Upper leg link of a jumping robot. Datum: hip axis; a along the link, b across (up), w outward from the robot's middle, mm.

- Output flange, face at w 130: six M5 on Ø28, an 8 mm pilot pin, and two 6 mm dowels at b ±20.5, all three pins standing out 5. Torque 40 N m.
- Actuator and its frame: Ø95 from w 41, Ø102 from w 78 to 126. The link must lift 5 outward to clear the pins.
- Fixed 12 mm axle, w 0 to 30, with a 6001 bearing.
- Inner joint at a 226: shank eye w 65 to 143, 8 mm pin clamped through steel bushes.
- The shank folds in from below to 20 degrees.
- Guide link's Ø29 eye, w 84 to 124, must be stopped at (177, 35): 1,200 N.
- Spring leg, 4.2 mm wire, at (139, 3), w 86, pushes up with 72 N.
- A 10 mm cable bundle follows the inboard side.
- Folded, the wheel turns beyond w 154; its motor's fixed Hall board starts at w 152.
- 5 a year.

The shank must fold into this link, so it is a fork: two 12 mm trusses that lean outward toward the inner joint, braced only in their upper half. Sintered PA12 gives that shape in one piece; bearing seat, pin and pilot holes are finished by machine.

The outer hub ends at w 146, 8 mm short of the wheel. Its screws clamp steel sleeves of 7 x 10 mm. At 40 N m each passes 476 N into the nylon, 7 MPa. The inner truss is dished to w 35.5, so it clears the actuator while the hub lifts over the pins.

A 9 mm strut and a 25 mm beam join the trusses. The beam is a tube with an 18 mm bore, but solid for 30 mm where the stop's arm stands on it. The arm is 24 mm wide and holds a 20 mm square pad before the guide link's eye. The spring's eye hangs on the same beam. Ribs of 7 mm stiffen the chords.

The model, in CadQuery:

```python
"""Left thigh."""

import math
import cadquery as cq

THIGH = 226  # hip to inner joint
SHANK = 225  # wheel to inner joint
KNEE = 60  # inner joint to knee, in line with the shank
GUIDE = 232  # pin joint to knee
PIN_REACH, PIN_ANGLE = 106, 45  # pin joint, from the hip
HIP_STRETCHED = 116.2


def polar(radius, angle, about=(0, 0)):
    return about[0] + radius * math.cos(math.radians(angle)), about[1] + radius * math.sin(math.radians(angle))


def heading(start, end):
    return math.degrees(math.atan2(end[1] - start[1], end[0] - start[0]))


def linkage(hip_angle):
    """Inner joint, knee and wheel axis, from the hip."""
    inner = polar(THIGH, PIN_ANGLE - hip_angle)
    span = math.dist(inner, PIN_JOINT)
    shank = heading(inner, PIN_JOINT) - math.degrees(math.acos((KNEE**2 + span**2 - GUIDE**2) / (2 * KNEE * span)))
    return inner, polar(KNEE, shank, inner), polar(-SHANK, shank, inner)


PIN_JOINT = polar(PIN_REACH, PIN_ANGLE)
B6001 = (12, 28, 8, 17.1, 24)
LEAD_IN = 0.5
TIGHT = 0.09
LIMITER_D = {4: 6, 5: 7}
PAD_WIDE, PAD_HIGH, PAD_SUNK, PAD_GAP = 20, 8, 2, 0.1  # polyurethane stop pads, their pockets, and their gap at the software limits
BOSS_D, BOSS_EDGE = 31, 1.5
HEAD_WELL = 14
NUT_WELL = 17
BUSH_D = 11
BUSH_PROUD = 0.3
COLLAR_BUSH = 9.5
PLAIN_BUSH = 10
EYE, SHANK_W = (84, 124), (65, 143)  # the bearing eye in the knee and the pin joint; the same in the inner joint
LONG_SEATS = (SHANK_W[0] - PLAIN_BUSH, SHANK_W[1] + COLLAR_BUSH)  # where washer and head bear
ACTUATOR_D, ACTUATOR_W = 95, (41, 55, 117)  # rear face, seam of the driver cover, mounting face
ACTUATOR_BORE = 8
OUTPUT_D, OUTPUT_W = 60, 130
HIP_SCREWS = [polar(14, 60 * k) for k in range(6)]
HIP_DOWELS, DOWEL = [polar(20.5, 90), polar(20.5, 270)], (6, 12, 5)  # diameter, length, standing out
HIP_PILOT, PILOT_PLAY = (ACTUATOR_BORE, DOWEL[1]), 0.03  # a pin in the output's bore centres the thigh
HIP_AXLE = (12, 60)
HUB_D, HUB_OUTER, HUB_INNER, HUB_SEAT = 52, (OUTPUT_W, 146), (20, 34), 140  # the crouching wheel passes 6 or more outside the thigh, and a landing of 250 N takes up half of that
THIGH_PLATE = 12
THIGH_SIDES = [(27, 56), (135, 156)]  # middle of each side truss at the hip and at the inner joint
THIGH_FORK = [(46, 64), (144, 164)]
THIGH_OUTLINE = [(-6, 15, 4), (10, 42, 25), (44, 51, 50), (THIGH, 9, 4)]  # upper half: along, across, radius
THIGH_WINDOWS = [
    [(31, 0, 4), (78, 33, 5), (118, 0, 3), (78, -33, 5)],
    [(134, 0, 3), (150, 14, 3), (202, 0, 1.5), (150, -14, 3)],
    [(101, -26, 1.5), (137, -18, 1.5), (124, -7, 2)],
]
THIGH_FLUTES = [((11, 26), (31, 40), (66, 40)), ((20, 19), (38, 32), (66, 35)), ((27, 10), (43, 23), (63, 29))]
THIGH_STRUT, THIGH_BEAM = (72, 36, 9), (120, 15.5, 25)  # strut and torsion beam between the trusses: along, across, diameter
BEAM_BORE, BEAM_MOUTH = 18, 11  # each side of the stop's arm the beam is a tube, open through its truss
THIGH_RIB = (54, 43.5, 2), (THIGH - 4, 5, 4.4), 7  # on the outside of each chord: along, across and off the truss's middle at both ends; diameter
STOP_HEAD, STOP_ROOT = (PAD_WIDE + 4, 6), 30  # width of the stretch stop's arm and head, and the head's floor; length of solid beam at the arm's root
THIGH_PEG = (133, 27), (135, 36), 4  # on the upper chord: root, tip, diameter
THIGH_SADDLES = [(126, -2)]  # the cables run free from the robot's body to here
GUIDE_EYE_D = 29
SPRING_WIRE = 4.2
SPRING_D = 40
SPRING_W = 85.6  # where the coil starts
SPRING_LEGS = (92, 62)  # on the thigh, on the shank
SPRING_EYE = (4.7, 8.5, 6, 4)  # each leg passes through an eye: bore, outside, length, and how far the leg stands out
SPRING_SPLAY = 11  # the upper leg dips under the guide link's eye
BUNDLE = 10
SADDLE = (6, 3, 10)


def rod(start, end, d):
    """A round bar between two points."""
    way = cq.Vector(end) - cq.Vector(start)
    return cq.Workplane(cq.Plane(start, normal=way)).circle(d / 2).extrude(way.Length)


def bosses(places, w0, w1, d):
    """Round bosses or holes that run outward."""
    return cq.Workplane("XY").workplane(offset=min(w0, w1)).pushPoints(places).circle(d / 2).extrude(abs(w1 - w0))


def block(xs, ys, zs):
    """A block between three pairs of limits."""
    size = [abs(b - a) for a, b in (xs, ys, zs)]
    return cq.Workplane("XY").box(*size, centered=False).translate((min(xs), min(ys), min(zs)))


def outline(points):
    """A face from its corners, each with or without a radius."""
    corners = [tuple(p[:2]) for p in points]
    face = cq.Sketch().polygon([*corners, corners[0]])
    for x, y, r in (p for p in points if len(p) > 2):
        face = face.vertices(cq.selectors.NearestToPointSelector((x, y, 0))).fillet(r).reset()
    return face


def prism(points, w0, w1, plane="XY"):
    return cq.Workplane(plane).workplane(offset=w0).placeSketch(outline(points)).extrude(w1 - w0)


def turned(profile, at=(0, 0)):
    """A profile of (diameter, height) turned about an upright axis."""
    section = outline([(p[0] / 2, *p[1:]) for p in profile])
    return cq.Workplane("XZ", origin=(*at, 0)).placeSketch(section).revolve(360, (0, 0, 0), (0, 1, 0))


def seat(at, into, d, depth, lead=LEAD_IN):
    """A flat-bottomed bore with a lead-in, from a point on a face; into is 1 for upward, -1 for downward."""
    x, y, w = at
    profile = [(0, 0), (d + 2 * lead, 0), (d, lead), (d, depth), (0, depth)]
    return turned([(a, w + into * h) for a, h in profile], (x, y))


def side_w(side, length, along):
    """The middle of a splayed side truss, so far along its link."""
    return side[0] + (side[1] - side[0]) * along / length


def side_plane(side, length):
    return cq.Plane((0, 0, side[0]), xDir=(length, 0, side[1] - side[0]), normal=(side[0] - side[1], 0, length))


def truss(half_outline, windows, thick, edge):
    """A flat truss, symmetric in outline, with rounded members."""
    plate = prism([(a, -b, r) for a, b, r in half_outline] + half_outline[::-1], -thick / 2, thick / 2)
    for window in windows:
        plate = plate.cut(prism(window, -thick, thick))
    return plate.faces("|Z").edges().fillet(edge)


def flute(points, wide, plane, way):
    """A slot along an arc drawn on a plane, run out along way."""
    points = [cq.Vector(*p) for p in points]
    arc = cq.Edge.makeThreePointArc(*points)
    off = [(p - arc.arcCenter()).normalized() * (wide / 2) for p in points]
    far = [p + o for p, o in zip(points, off)]
    near = [p - o for p, o in zip(points, off)]
    slot = (
        cq.Workplane(plane)
        .moveTo(far[0].x, far[0].y)
        .threePointArc(far[1], far[2])
        .threePointArc(points[2] + arc.tangentAt(1) * (wide / 2), near[2])
        .threePointArc(near[1], near[0])
        .threePointArc(points[0] - arc.tangentAt(0) * (wide / 2), far[0])
        .close()
    )
    return cq.Solid.extrudeLinear(cq.Face.makeFromWires(slot.val()), cq.Vector(*way))


def saddle(place):
    """A finger beside the leg's cables, with a lip at its tip. The cables run along Z, and their tie lies at the origin."""
    wide, thick, long = SADDLE
    section = [(x * wide / 2, -BUNDLE / 2 - y) for x, y in ((-1, thick), (1, thick), (1, 0), (-1, 0))]
    finger = prism(section, -0.6 * long, 0.4 * long, place)
    return finger.union(prism([(1.4 * x, y) for x, y in section], 0.25 * long, 0.4 * long, place))


def saddle_foot(place):
    """Holds a saddle off a truss, with room for the tie under it."""
    wide, thick, long = SADDLE
    section = [(x * wide / 2, -BUNDLE / 2 - y) for x, y in ((-1, thick + 5), (1, thick + 5), (1, 0), (-1, 0))]
    return prism(section, -0.8 * long, -0.3 * long, place)


def spring_eye(body, leg, anchor):
    """An eye round a leg of the knee spring, on a web that reaches so far along Y. The leg runs along Z and presses toward Y."""
    bore, outside, long, _ = SPRING_EYE
    hole = leg.toWorldCoords((0, (SPRING_WIRE - bore) / 2, 0))
    web = [(-outside / 2, -outside / 2 - 0.3, 4), (outside / 2, -outside / 2 - 0.3, 4), (outside / 2, anchor), (-outside / 2, anchor)]
    body = body.union(prism(web, -long / 2, long / 2, leg))
    return body.cut(rod(hole - leg.zDir * long, hole + leg.zDir * long, bore))


def pad_pocket(place):
    half = PAD_WIDE / 2 + 0.3
    return prism([(-half, -half), (half, -half), (half, half), (-half, half)], 0, PAD_HIGH, place)


def fork(body, at, cheeks, seats):
    """Two cheeks for the bushes of a pivot pin, with wells for its head and its lock nut. Collar and head locate the outer cheek;
    the plain bush lies flush while the eye goes in, and the nut draws it on until it meets the inner ring."""
    (w0, w1), (w2, w3) = cheeks
    return (
        body.union(turned([(0, w0), (BOSS_D, w0, BOSS_EDGE), (BOSS_D, w1), (0, w1)], at))
        .union(turned([(0, w2), (BOSS_D, w2), (BOSS_D, w3, BOSS_EDGE), (0, w3)], at))
        .cut(seat((*at, w0), 1, NUT_WELL, seats[0] + BUSH_PROUD - w0))
        .cut(seat((*at, w3), -1, HEAD_WELL, w3 - seats[1] + BUSH_PROUD))
        .cut(bosses([at], w0, w3, BUSH_D))
    )


SADDLE_HIGH = BUNDLE / 2 + SADDLE[1] + 2  # the cables' middle above the truss


def thigh_saddle(along, across):
    return along, across, side_w(THIGH_SIDES[0], THIGH, along) - THIGH_PLATE / 2 - SADDLE_HIGH


def saddle_place(point, side, length, way):
    """Where the tie lies, beyond the saddle's foot; way is 1 on the outboard face of a truss."""
    face = side_plane(side, length)
    return cq.Plane(cq.Vector(point) + face.xDir * (0.55 * SADDLE[2]), xDir=(0, way, 0), normal=face.xDir)


THIGH_TIE_PLACES = [saddle_place(thigh_saddle(*p), THIGH_SIDES[0], THIGH, -1) for p in THIGH_SADDLES]


def stretch_stop():
    """The back of the pad on the thigh that the guide link's eye meets: it stops the knee itself, square to its way."""
    inner, knee, _ = linkage(HIP_STRETCHED)
    angle = heading(inner, knee) - PIN_ANGLE + HIP_STRETCHED
    back = polar(GUIDE_EYE_D / 2 + PAD_GAP + PAD_HIGH, angle + 90, polar(KNEE, angle, (THIGH, 0)))
    return cq.Plane((*back, sum(EYE) / 2), xDir=(0, 0, 1), normal=(*polar(1, angle - 90), 0))


def spring_leg(along):
    """A point of the spring's upper leg, on the thigh."""
    return *polar(along, 180 + SPRING_SPLAY, polar(SPRING_D / 2, 90 + SPRING_SPLAY, (THIGH, 0))), SPRING_W


def make_thigh_left():
    inner, outer = THIGH_SIDES
    (a0, b0, _), (a1, b1, beam) = THIGH_STRUT, THIGH_BEAM
    stop, (head, floor) = stretch_stop(), STOP_HEAD
    plate = truss(THIGH_OUTLINE, THIGH_WINDOWS, THIGH_PLATE, 2.5).val()
    thigh = cq.Workplane(obj=plate.moved(side_plane(inner, THIGH).location))
    thigh = thigh.union(cq.Workplane(obj=plate.moved(side_plane(outer, THIGH).location)))
    # Flutes run from each hub into the chords.
    for side, out in ((outer, 1), (inner, -1)):
        face = cq.Workplane(side_plane(side, THIGH)).workplane(offset=out * (THIGH_PLATE / 2 - 1.2)).plane
        for arc in THIGH_FLUTES:
            for way in (1, -1):
                thigh = thigh.cut(flute([(a, way * b) for a, b in arc], 2.2, face, (0, 0, 2 * out)))
    *rib, d = THIGH_RIB
    for side, out in ((inner, -1), (outer, 1)):
        for way in (1, -1):
            thigh = thigh.union(rod(*[(a, way * b, side_w(side, THIGH, a) + out * off) for a, b, off in rib], d))
    # The bracing keeps to the upper half: the crouching shank nests below it.
    for a, b, d in (THIGH_STRUT, THIGH_BEAM):
        thigh = thigh.union(rod((a, b, side_w(inner, THIGH, a)), (a, b, side_w(outer, THIGH, a)), d))
    for one, other, d in ((inner, outer, 7), (outer, inner, 7.4)):
        thigh = thigh.union(rod((a0 + 4, b0 - 1.5, side_w(one, THIGH, a0)), (a1 - 6, b1 + 6, side_w(other, THIGH, a1)), d))
    # Arm and head for the stretch stop.
    heel = [stop.toWorldCoords((0, s * (head / 2 - 1), -floor / 2)).toTuple()[:2] for s in (1, -1)]
    arm = [(a1, b1 + beam / 2 - 1.5), (a1, b1 - beam / 2 + 1.5), *sorted(heel, reverse=True)]
    thigh = thigh.union(prism(arm, stop.origin.z - head / 2, stop.origin.z + head / 2))
    corners = [(x * head / 2, y * head / 2, 2) for x, y in ((-1, -1), (1, -1), (1, 1), (-1, 1))]
    thigh = thigh.union(prism(corners, -floor, PAD_SUNK, stop))
    thigh = thigh.cut(pad_pocket(stop))
    # Eye for the spring's leg, on a nose of the beam.
    _, wide, long, beyond = SPRING_EYE
    eye = spring_leg(SPRING_LEGS[0] - beyond - long / 2)
    thigh = thigh.union(block((a1, eye[0] + long / 2), (b1 - 6, b1 + 3), (SPRING_W - wide / 2, SPRING_W + wide / 2)))
    leg = cq.Plane(eye, xDir=(0, 0, -1), normal=(*polar(1, SPRING_SPLAY), 0))
    thigh = spring_eye(thigh, leg, b1 - eye[1])
    for side, out in ((inner, -1), (outer, 1)):
        root, w = stop.origin.z + out * STOP_ROOT / 2, side_w(side, THIGH, a1)
        thigh = thigh.cut(bosses([(a1, b1)], root, w - out * 3, BEAM_BORE))
        thigh = thigh.cut(bosses([(a1, b1)], root, w + out * THIGH_PLATE, BEAM_MOUTH))
    for place in THIGH_TIE_PLACES:
        thigh = thigh.union(saddle(place)).union(saddle_foot(place))
    root, tip, d = THIGH_PEG
    thigh = thigh.union(rod(*[(*p, side_w(inner, THIGH, root[0])) for p in (root, tip)], d))
    # Hubs.
    w0, w1 = HUB_OUTER
    thigh = (
        thigh.union(turned([(0, w0), (HUB_D, w0), (HUB_D, w1, 1.5), (0, w1)]))
        .cut(bosses([(0, 0)], w0 - 3, w0, OUTPUT_D + 3))
        .cut(seat((0, 0, w0), 1, HIP_PILOT[0] + PILOT_PLAY, w1 - w0))
        .cut(bosses(HIP_SCREWS, w0, w1, LIMITER_D[5]))
        .cut(bosses(HIP_SCREWS, HUB_SEAT, w1, 9))
    )
    # the dowels lie in radial slots
    thigh = thigh.cut(
        cq.Workplane("XY")
        .workplane(offset=w0)
        .pushPoints(HIP_DOWELS)
        .slot2D(DOWEL[0] + 1.3, DOWEL[0] + 0.3, 90)
        .extrude(DOWEL[2] + 2)
    )
    # The inner truss is dished, so that it passes the actuator while the outer hub is lifted over the dowels.
    dish = ACTUATOR_W[0] - DOWEL[2] - 0.5
    thigh = thigh.cut(turned([(0, dish), (ACTUATOR_D - 9, dish), (ACTUATOR_D + 11, dish + 10), (0, dish + 10)]))
    # The inner hub's floor shuts the hip axle in; a punch reaches the bearing through two holes.
    thigh = (
        thigh.union(bosses([(0, 0)], *HUB_INNER, HUB_D))
        .cut(bosses([(0, 0)], HUB_INNER[0], HIP_AXLE[1] / 2 + 1, B6001[4]))
        .cut(bosses([polar(B6001[4] / 2, a) for a in (90, 270)], HUB_INNER[0], HUB_INNER[1] + 2, 3))
        .cut(seat((0, 0, HUB_INNER[0]), 1, B6001[1] - TIGHT, B6001[2]))
    )
    return fork(thigh, (THIGH, 0), THIGH_FORK, LONG_SEATS)


result = make_thigh_left()
```
